The head of a bow motor is a hollow shell on top of the shaft, where the cord's leads are joined. This part is its lid. Heights count from the foot of the head, x forward from the shaft.

- It meets the head's base on a rising seam. Half widths are 48, 56, 62, 63, 60, 55 and 50 mm at x -106, -60, 0, 45, 90, 130 and 163, at heights 67, 69, 82, 97, 111, 119 and 123. The ends round off at x -133 and 193.
- Four 4.2 mm tapping screws come up through the base's bosses at (-88, ±29) and (129, ±29). The bosses end at heights 68 and 118, close to the seam, and the screws reach 13 mm above them.
- Leads and terminals behind the shaft reach height 119.
- It carries no thrust, but is grabbed, leaned on and left in sun and salt spray.
- Lines must not catch on it.
- Make 20,000 a year.

ASA keeps its colour and toughness outdoors, and a smooth double-curved lid is a natural moulding. The parting follows the seam, so the visible skin has no other line across it.

The wall is 3 mm. The sides lean inward by at least 1.5 degrees so that the lid leaves the core. Its top rises to about 153 mm at the front; behind the shaft the inside still clears the terminals. No screw or edge shows above the seam, so a line slides off.

Four bosses, 8 mm across at the seam, grow down from the roof to meet the base. Their 3.4 mm pilot holes run well past the screws' tips. Two thin ribs across the inside, at x 45 and 96, stiffen the widest and flattest part of the roof against a leaning hand.

The part in build123d (millimetres):

```python
"""Head cover."""

import math
from bisect import bisect
from functools import cache
from itertools import accumulate
from build123d import *

DRAFT = 1
WALL = 3  # moulded covers
HEAD_ROWS = [(-133, -48, 48, 34, 104, (2.6, 3.4), 67), (-60, -56, 56, 33, 122, (2.6, 3.4), 69), (0, -62, 62, 37, 139, (2.7, 3.2), 82), (45, -63, 63, 51, 148, (2.8, 3.2), 97),
             (90, -60, 60, 68, 152, (2.9, 3.2), 111), (130, -55, 55, 78, 153, (3, 3.2), 119), (193, -50, 50, 85, 152, (3, 3), 123)]
HEAD_DOMES = (27, 30)
HEAD_SCREWS = [(-88, 29, 68), (-88, -29, 68), (129, 29, 118), (129, -29, 118)]  # x, y, where the bosses meet
HEAD_PILOTS = (103, 103, 144, 144)  # where the pilot holes in the cover end
HEAD_BOSS = 9
CUT, KEEP = Mode.SUBTRACT, Mode.INTERSECT
SIDES = (1, -1)


def tan(degrees):
    return math.tan(math.radians(degrees))


def around(points):
    return zip([points[-1], *points[:-1]], points, [*points[1:], points[0]])


def outline(points):
    """A face from corners (u, v) or (u, v, radius)."""
    runs = []
    for before, here, after in around(points):
        corner, radius = Vector(*here[:2]), here[2] if len(here) > 2 else 0
        back, on = (Vector(*before[:2]) - corner).normalized(), (Vector(*after[:2]) - corner).normalized()
        half = math.radians(back.get_angle(on)) / 2
        reach = radius / math.tan(half)
        runs.append([corner + back * reach, corner + (back + on).normalized() * (radius / math.sin(half) - radius), corner + on * reach] if radius else [corner])
    edges = []
    for _, run, following in around(runs):
        if len(run) == 3:
            edges.append(Edge.make_three_point_arc(*run))
        if (run[-1] - following[0]).length > 1e-6:
            edges.append(Edge.make_line(run[-1], following[0]))
    return Face(Wire(edges))


def inset(points, by):
    """The corners of an outline that lies so far inside another."""
    way = math.copysign(1, sum(a[0] * b[1] - b[0] * a[1] for _, a, b in around(points)))
    moved = []
    for before, here, after in around(points):
        a, b = ((Vector(*q[:2]) - Vector(*p[:2])).normalized() for p, q in ((before, here), (here, after)))
        shift = Vector(-a.Y - b.Y, a.X + b.X) * (way * by / (1 + a.dot(b)))
        radius = here[2] if len(here) > 2 else 0
        moved.append((here[0] + shift.X, here[1] + shift.Y, radius and max(radius - by * way * math.copysign(1, a.cross(b).Z), 0.3)))
    return moved


def rectangle(u0, u1, v0, v1, radius=0):
    return [(u0, v0, radius), (u1, v0, radius), (u1, v1, radius), (u0, v1, radius)]


def faceted(*levels):
    """A ruled loft through outlines, each given as (plane, corners)."""
    return Solid.make_loft([plane * outline(points).outer_wire() for plane, points in levels], ruled=True)


def drafted(points, start, end, draft=DRAFT, on=Plane.XY):
    """An outline extruded from one height to another, narrowing by the draft as it goes."""
    if not draft:
        return Solid.extrude(on.offset(start) * outline(points), on.z_dir * (end - start))
    return faceted((on.offset(start), points), (on.offset(end), inset(points, abs(end - start) * tan(draft))))


def peg(d, start, end, draft=0, at=(0, 0), on=Plane.XY):
    """A boss or hole that is d across at its start and narrows by the draft toward its end."""
    foot, length = Plane(on.from_local_coords((*at, start)), x_dir=on.x_dir, z_dir=on.z_dir * math.copysign(1, end - start)), abs(end - start)
    return Solid.make_cone(d / 2, d / 2 - length * tan(draft), length, foot) if draft else Solid.make_cylinder(d / 2, length, foot)


def section(x, y0, y1, z0, z1, n, mid, slope, side):
    """The outline across x: y0 to y1 wide at height mid, z0 to z1 high. n (above, below): 2 is an ellipse, 6 nearly square. Both halves lean in by the slope."""
    y, half, edges = (y0 + y1) / 2, (y1 - y0) / 2, []
    for high, power in zip((z1 - mid, z0 - mid), n):
        lean = min(slope * abs(high), 0.6 * half)
        turns = [k * math.pi / 400 for k in range(401)]
        rise = [abs(math.sin(t)) ** (2 / power) if 0 < k < 400 else 0 for k, t in enumerate(turns)]
        fine = [Vector(x, y + (half - lean * r) * math.copysign(abs(math.cos(t)) ** (2 / power), math.cos(t)), mid + high * r) for t, r in zip(turns, rise)]
        run = [0, *accumulate((b - a).length for a, b in zip(fine, fine[1:]))]
        spots = [(bisect(run, s := run[-1] * k / 12) - 1, s) for k in range(1, 12)]
        points = [fine[0], *(fine[i] + (fine[i + 1] - fine[i]) * ((s - run[i]) / (run[i + 1] - run[i])) for i, s in spots), fine[-1]]
        ways = [Vector(0, -lean, way * high).normalized() * (run[-1] / 12) for way in SIDES]
        edges.append(Edge.make_spline(points, ways, parameters=list(range(13)), scale=False))
    return Wire([edges[side < 0], Edge.make_line((x, y0, mid), (x, y1, mid))])


def domed(row, depth):
    """Rows that close an end with a dome."""
    x, y0, y1, z0, z1, n, mid = row
    return [(x + depth * (1 - math.sqrt(1 - f * f)), y0 * f, y1 * f, mid + (z0 - mid) * f, mid + (z1 - mid) * f, n, mid) for f in (0.12, 0.2, 0.3, 0.4, 0.5, 0.6, 0.7, 0.8, 0.87, 0.93, 0.97, 0.99, 1)]


def even(rows):
    """Rows at even steps, on curves that pass through the given ones and never overshoot them."""
    flat = [(*r[:5], *r[5], r[6]) for r in rows]
    steps = [math.hypot(b[0] - a[0], max(abs(v - u) for u, v in zip(a[1:5], b[1:5]))) for a, b in zip(flat, flat[1:])]
    rates = [[(v - u) / h for u, v in zip(a, b)] for a, b, h in zip(flat, flat[1:], steps)]
    slopes = [rates[0], *([2 * p * q / (p + q) if p * q > 0 else 0 for p, q in zip(a, b)] for a, b in zip(rates, rates[1:])), rates[-1]]
    out, count = [], min(max(round(sum(steps) / 15), 20), 40)
    for i in range(count):
        s, k = i * sum(steps) / (count - 1), 0
        while k < len(steps) - 1 and s > steps[k]:
            s, k = s - steps[k], k + 1
        t, h = s / steps[k], steps[k]
        r = [(1 + 2 * t) * (1 - t) ** 2 * a + t * (1 - t) ** 2 * h * p + t * t * (3 - 2 * t) * b + t * t * (t - 1) * h * q for a, b, p, q in zip(flat[k], flat[k + 1], slopes[k], slopes[k + 1])]
        out.append((*r[:5], (r[5], r[6]), r[7]))
    return out


def laid(rows, wall, domes):
    """The rows of a body, or of the room inside its wall, with both ends domed."""
    if wall:
        slope = lambda k, i: (rows[min(k + 1, len(rows) - 1)][i] - rows[max(k - 1, 0)][i]) / (rows[min(k + 1, len(rows) - 1)][0] - rows[max(k - 1, 0)][0])
        rows = [(r[0], *(r[i] + wall * math.hypot(1, slope(k, i)) * (1 if i % 2 else -1) for i in range(1, 5)), *r[5:]) for k, r in enumerate(rows)]
    for way, depth in zip(SIDES, domes):
        first, rest = (rows[0], rows[1:]) if way > 0 else (rows[-1], rows[-2::-1])
        rows = (domed((first[0] + way * wall, *first[1:]), way * (depth - wall)) + rest)[::way]
    return even(rows)


def half_body(rows, domes, side, wall=0, draft=1.5):
    """The half of a smooth body above (1) or below (-1) its seam; with a wall, the room inside, which reaches 1 past the seam."""
    rows = [(*r[:6], r[6] - side * bool(wall)) for r in laid(rows, wall, domes)]
    near = [(rows[max(k - 1, 0)], rows[min(k + 1, len(rows) - 1)]) for k in range(len(rows))]
    steep = [min(math.hypot(1, max(abs(b[1] - a[1]), abs(b[2] - a[2])) / (b[0] - a[0])), 4) for a, b in near]
    return Solid.make_loft([section(*r, tan(draft) * s, side) for r, s in zip(rows, steep)])


@cache
def head_body(side, wall=0):
    return half_body(HEAD_ROWS, HEAD_DOMES, side, wall)


with BuildPart() as inside:
    add([peg(HEAD_BOSS - 1, z, 170, -0.7, (x, y)) for x, y, z in HEAD_SCREWS])
    add([drafted(rectangle(x - 0.6, x + 0.6, -70, 70), low, 170, -0.5) for x, low in ((45, 128), (96, 134))])
    add(head_body(1, WALL / 2), mode=KEEP)
with BuildPart() as cover:
    add(head_body(1))
    add(head_body(1, WALL), mode=CUT)
    add(inside.part.solids())
    add([peg(3.4, z, top, 0.55, (x, y)) for (x, y, z), top in zip(HEAD_SCREWS, HEAD_PILOTS)], mode=CUT)

result = cover.part
```
